At each end of a toy's battery case, a hand-twisted lead must be joined to the cell's contact plate, which a spring presses on with about 2.6 N; the current is 0.5 A, or 2.1 A when stalled. Taking the end wall's inner face and the cell's axis as datum, the wall is 1.4 mm thick with a slit from x −3.2 to −1.7 that is closed 0.4 above the axis, and the recess behind the contact plate is 0.55 deep, runs from x −3.2 to 4.0 and is closed 1.7 above the axis; both are open below. The lead has 0.5 mm of bare strands under rubber tubing of 2.5 mm bore, and both ends together need 60,000 a year.

It carries current, is handled by buyers and has to hold in plastic without a screw. Brass strip, 0.5 mm thick and nickel plated, does this, cut and bent once in a progressive die.

- The blade is 4.4 mm wide and stands 4 mm outside the wall. Its 1.4 mm hole takes the strands, and its chamfered tip lets the tubing start.
- The leg lies across the recess and widens to a land of 7 mm, so the contact plate is pressed flat against it over a broad area.
- Two teeth on the leg's end reach 0.2 mm past the recess. They dig into the plastic and push the blade against the slit's front wall.
- The piece is symmetrical about the blade's middle, so turned over it fits the other end. One die serves both, and the buyer cannot swap them.

The part in CadQuery (millimetres):

```python
"""Outer terminal. Its leg lies under y = 0, the end wall's inner face, across the recess; the blade points to +y.

z = 0 is the blade's middle, 1.8 under the cell's axis.
"""

import cadquery as cq

CASE_L = 54
CASE_END_WALL = 1.4
SLOT_W = 6.4
SLOT_BACK = CASE_L / 2 - CASE_END_WALL
BLADE_T = 0.5
BLADE_R = 0.6
BLADE_W = 4.4
BLADE_TIP = 31
BLADE_HOLE_D, BLADE_HOLE_BACK, BLADE_CHAMFER = 1.4, 1.7, 1.1
BLADE_TOE = 0.8  # the recess runs this far past the contact plate's slot, to take the leg's end
LAND_W, LAND_FRONT = 7, -1.6  # the leg widens to a land, so that the spring presses the contact plate flat on it
TOOTH_Z, TOOTH_L, TOOTH_H, TOOTH_BITE = 2.2, 1.4, 0.4, 0.2  # two teeth on the leg's end dig into the recess's end and seat the blade on the slit's front wall
CONTACT_CHAMFER = 0.5
BLADE_FRONT, TOOTH_TIP = -SLOT_W / 2, SLOT_W / 2 + BLADE_TOE + TOOTH_BITE


def land_edge():
    """Half of an outer terminal's land as (x, z): from the foot of a tooth round the chamfered corner to the narrow strip."""
    rear, half = TOOTH_TIP - TOOTH_H, LAND_W / 2
    tooth = [(rear, TOOTH_Z - TOOTH_L / 2), (TOOTH_TIP, TOOTH_Z), (rear, TOOTH_Z + TOOTH_L / 2)]
    return [*tooth, (rear - CONTACT_CHAMFER, half), (LAND_FRONT, half), (LAND_FRONT, BLADE_W / 2)]


front, tip = BLADE_FRONT, BLADE_TIP - SLOT_BACK
section = [(LAND_FRONT, 0), (front + BLADE_T, 0), (front + BLADE_T, tip), (front, tip), (front, -BLADE_T), (LAND_FRONT, -BLADE_T)]
blade = (
    cq.Workplane("XY")
    .polyline(section)
    .close()
    .extrude(BLADE_W / 2, both=True)
    .edges(cq.selectors.NearestToPointSelector((front, -BLADE_T, 0)))
    .fillet(BLADE_R + BLADE_T)
    .edges(cq.selectors.NearestToPointSelector((front + BLADE_T, 0, 0)))
    .fillet(BLADE_R)
    .faces(">Y")
    .edges("|X")
    .chamfer(BLADE_CHAMFER)
)
land = (
    cq.Workplane("XZ")
    .polyline([*land_edge(), *[(x, -z) for x, z in reversed(land_edge())]])
    .close()
    .extrude(BLADE_T)
)
hole = (
    cq.Workplane("YZ", origin=(front, tip - BLADE_HOLE_BACK, 0))
    .circle(BLADE_HOLE_D / 2)
    .extrude(BLADE_T)
)

result = blade.union(land).cut(hole)
```
